- This frame sits under the skin of a drone's back and carries a removable hatch over the electronics.
- Datum: x from the centreline, y aft; heights follow the curved upper surface, supplied as a surface.
- The skin is 1 mm thick with an opening of x = ±112.5, y = 112.5 to 324.5. The frame is glued beneath it.
- The hatch is flush, 0.5 mm smaller all round, and held by 14 M3 screws: x = ±34 and ±103 at y = 122 and 315; x = ±103 at y = 170, 218.5 and 267.
- Foam tape 3 mm wide and 1.5 mm thick seals it, starting 0.7 mm inside the hatch's edge. It should be squeezed by a third.
- Room: between walls at x = ±124 and from y = 104 to 332.5.
- A 190 × 62 mm circuit board must pass through.
- The aircraft rests on its back after landing: 160 N. Rain runs over it.
- Quantity: 200 a year.

A curved frame with a seal groove and 14 screw bosses would need a costly tool, so it is printed in PA12.

The flange is 2 mm thick, follows the skin and reaches 6.5 to 9.5 mm beyond the opening for glue. That alone would flex between screws, so a 2.5 mm wide rib runs round the inner edge, down to 8 mm below the flange's top.

Each screw has an 11 mm boss, square to the local surface, with a 4 mm hole for a threaded insert. The bosses reach into the 208 × 195 mm opening but leave 195 mm between them, so the board passes with 2.5 mm on each side.

The seal's groove is 3.6 mm wide. Its floor lies 1 mm below the hatch's underside, so the 1.5 mm tape is squeezed to 1 mm. About 1.1 mm of nylon remains under the groove.

The tape does not guard the screws. All 14 stand inside it and their holes run right through the bosses, so rain that creeps past a bare screw head would drip onto the electronics. Each head therefore sits on an M3 rubber-faced sealing washer, at most 9 mm across to fit its flat seat on the hatch. Blind holes alone would not do: the water would spread between hatch and boss and run over the frame's inner edge. With 1.6 mm of hatch and a 1 mm washer under its head, an M3 × 6 screw still reaches 3.4 mm into its 4 mm insert.

CAD program (CadQuery, mm):

```python
"""Hatch ledge."""

import math
import cadquery as cq

KINK = 1415
NOSE_Y, SWEEP, NOSE_BLEND = 23, 22.4, 420
WING_ROWS = [  # x, trailing edge, height
    (0, 670, 60), (160, 654, 58), (320, 602, 52),
    (450, 546, 43), (600, 495, 30), (700, 483, 24),
    (800, 492, 20), (900, 514, 18), (1050, 554, 15.5),
    (KINK, 652, 11)]
UPPER_SHAPE = (2.6, 1.0, -3.6, 1.0)  # reflexed upper side, a polynomial in the chord fraction
SKIN = 1.0
BOND = 0.1
LINING = SKIN + BOND
CHORD_STEPS = 32
THROUGH = (-100, 100)
TOP_HATCH, TOP_OPENING, TOP_LEDGE = ((-112, 112), (113, 324)), ((-104, 104), (121, 316)), ((-122, 122), (105, 331))
TOP_SCREWS = [(x, y) for x in (-103, -34, 34, 103) for y in (122, 315)] + [(x, y) for x in (-103, 103) for y in (170, 218.5, 267)]  # inside the seal, so each head has a sealing washer
GASKET_GAP = 1
GASKET_BAND = (-0.7, -3.7)


def steps(first, last, count):
    return [first + (last - first) * k / count for k in range(count + 1)]


def fair_curve(rows, column):
    """A cubic spline along the span through one column of the rows, level at its first row."""
    xs, vs = [r[0] for r in rows], [r[column] for r in rows]
    rates = [(b - a) / (q - p) for a, b, p, q in zip(vs, vs[1:], xs, xs[1:])]
    slopes = [0, *rates]
    for _ in range(30):
        for i in range(1, len(rates)):
            a, b = xs[i] - xs[i - 1], xs[i + 1] - xs[i]
            slopes[i] = (3 * (b * rates[i - 1] + a * rates[i]) - b * slopes[i - 1] - a * slopes[i + 1]) / (2 * (a + b))

    def value(x):
        x = max(abs(x), xs[0])
        k = min(sum(station <= x for station in xs), len(rates)) - 1
        h = xs[k + 1] - xs[k]
        t = (x - xs[k]) / h
        return (1 - t) ** 2 * ((1 + 2 * t) * vs[k] + t * h * slopes[k]) + t * t * ((3 - 2 * t) * vs[k + 1] + (t - 1) * h * slopes[k + 1])

    return value


trailing, crown = (fair_curve(WING_ROWS, column) for column in (1, 2))


def leading(x):
    return NOSE_Y + math.tan(math.radians(SWEEP)) * (math.hypot(x, NOSE_BLEND) - NOSE_BLEND)


def aerofoil(x, t, inset=0):
    """y and z of the upper side at the chord fraction t squared, inset below the surface."""
    if inset:
        y, z = aerofoil(x, t)
        if t in (0, 1):
            return (y, z - inset) if t else (y + inset, z)
        (y0, z0), (y1, z1) = aerofoil(x, 0.999 * t), aerofoil(x, min(1.001 * t, 1))
        rate = inset / math.hypot(y1 - y0, z1 - z0)
        return y + rate * (z1 - z0), z - rate * (y1 - y0)
    u = t * t
    y = leading(x) + u * (trailing(x) - leading(x))
    return y, crown(x) * t * (1 - u) * sum(c * u ** k for k, c in enumerate(UPPER_SHAPE)) + SKIN * u


def height(x, y):
    low, high = 0, 1
    for _ in range(20):
        t = (low + high) / 2
        found, z = aerofoil(x, t)
        low, high = (t, high) if found < y else (low, t)
    return z


def tangent_plane(x, y):
    """The plane that touches the skin over x, y; its z points outward."""
    slope_x = (height(x + 1, y) - height(x - 1, y)) / 2
    slope_y = (height(x, y + 1) - height(x, y - 1)) / 2
    return cq.Plane((x, y, height(x, y)), (1, 0, slope_x), (-slope_x, -slope_y, 1))


def fair_edge(points):
    return cq.Edge.makeSpline([cq.Vector(*p) for p in points], parameters=list(range(len(points))))


def side_points(x, inset=0):
    return [(x, *aerofoil(x, k / CHORD_STEPS, inset)) for k in range(CHORD_STEPS + 1)]


def between(first, second):
    """The closed outline between two fair curves."""
    tail, nose = (cq.Edge.makeLine(cq.Vector(*first[k]), cq.Vector(*second[k])) for k in (-1, 0))
    return cq.Wire.assembleEdges([fair_edge(first), tail, fair_edge(second), nose])


def stations(span):
    return steps(*span, max(4, round((span[1] - span[0]) / 45)))


def layer(span, outer, inner):
    """The upper side of the wing between two depths below its surface."""
    outlines = [between(side_points(x, outer), side_points(x, inner)) for x in stations(span)]
    return cq.Workplane(obj=cq.Solid.makeLoft(outlines))


def patch(xs, ys, r, grow=0):
    """A rounded block through the whole wing."""
    return (
        cq.Workplane("XY", origin=(sum(xs) / 2, sum(ys) / 2, THROUGH[0]))
        .rect(xs[1] - xs[0] + 2 * grow, ys[1] - ys[0] + 2 * grow)
        .extrude(THROUGH[1] - THROUGH[0])
        .edges("|Z")
        .fillet(r + grow)
    )


def cylinder(d, z0, z1, on):
    return cq.Workplane(on).workplane(offset=z0).circle(d / 2).extrude(z1 - z0)


def ledge(span, outline, opening, screws, depth):
    """A ribbed frame inside an opening of the skin, with bosses for inserts"""
    rib = layer(span, LINING + 1, LINING + depth).intersect(patch(*opening, 6, 2.5))
    frame = (
        layer(span, LINING, LINING + 2)
        .intersect(patch(*outline, 6))
        .union(rib)
        .cut(patch(*opening, 6))
    )
    for spot in screws:
        seat = tangent_plane(*spot)
        frame = (
            frame.union(cylinder(11, -8.6, -LINING - 0.5, seat))
            .union(cylinder(8, -7, -LINING, seat))
            .cut(cylinder(4, -12, 0, seat))
        )
    return frame


def gasket_band(outer, inner, play=0):
    ring = patch(*TOP_HATCH, 6, GASKET_BAND[0] + play).cut(patch(*TOP_HATCH, 6, GASKET_BAND[1] - play))
    return layer((-130, 130), outer, inner).intersect(ring)


frame = ledge((-130, 130), TOP_LEDGE, TOP_OPENING, TOP_SCREWS, 8)
result = frame.cut(gasket_band(0, SKIN + GASKET_GAP, 0.3))
```
